After a stator is wound, each slot must be shut toward the rotor, and the two coils in it, of different phases, kept apart. Work from the shaft axis, along the slot's centre line.

The slot's mouth is 3.5 wide. Behind it the backs of the two tooth tips, with their liner, lie 32.25 from the axis, measured along each tooth's own centre line; the teeth stand 15° to either side. The first turns begin at 33.1 on the same measure. Between the coils runs a lane 3 wide, which ends at the liner, 47.3 out. The stack is 120 long, and the coil heads stand up to 11 mm beyond each end.

The part goes in endways, past finished coils. It sees 400 V between phases and 140 °C. Twelve slots a motor make 4,800 a year.

One straight section does both jobs: a T whose foot shuts the mouth and whose web stands between the coils. A constant section can be drawn as a profile and sawn to length, so no mould is needed. PPS-GF40 insulates at 140 °C and is stiff enough to push in.

The foot is 0.8 thick because only 0.85 lies between liner and wire. It is 6.4 wide, so it laps the 3.5 mouth by about 1.4 on each side, and it is bent to a shallow V to lie on both tooth tips.

The web is also 0.8, which leaves 1.1 mm on each side of it in the lane to slide past the turns. It reaches 47 from the axis, just short of the liner.

At 136 mm long, the wedge runs 8 mm into the coil heads at each end and parts the phases there too.

The model, in OpenSCAD:

```openscad
// Slot wedge. Pushed in after winding: it shuts the slot and parts its two phases, on into the coil heads.

$fn = 96;

SHEETS = 343;
SHEET = 0.35;
STACK_L = SHEETS * SHEET;
TEETH = 12;
TOOTH_TIP = 32;
HALF_PITCH = 180 / TEETH;
LINER_T = 0.25;
WEDGE_T = 0.8;
WEDGE_W = 6.4;
WEDGE_REACH = 47;
WEDGE_OVER = 8;

function foot(height, y) = [
    (TOOTH_TIP + LINER_T + height) / cos(HALF_PITCH) - y * tan(HALF_PITCH),
    -y
];

// A T about +x: its foot lies on the liner behind both tooth tips, its web stands in the lane between the coils.
module wedge_profile() {
    half = [
        foot(0, WEDGE_W / 2),
        foot(WEDGE_T, WEDGE_W / 2),
        foot(WEDGE_T, WEDGE_T / 2),
        [WEDGE_REACH, -WEDGE_T / 2]
    ];
    polygon(concat(
        [foot(0, 0)],
        half,
        [for (i = [len(half) - 1 : -1 : 0]) [half[i][0], -half[i][1]]]
    ));
}

module wedge() {
    linear_extrude(height = STACK_L + 2 * WEDGE_OVER, center = true)
        wedge_profile();
}

wedge();
```
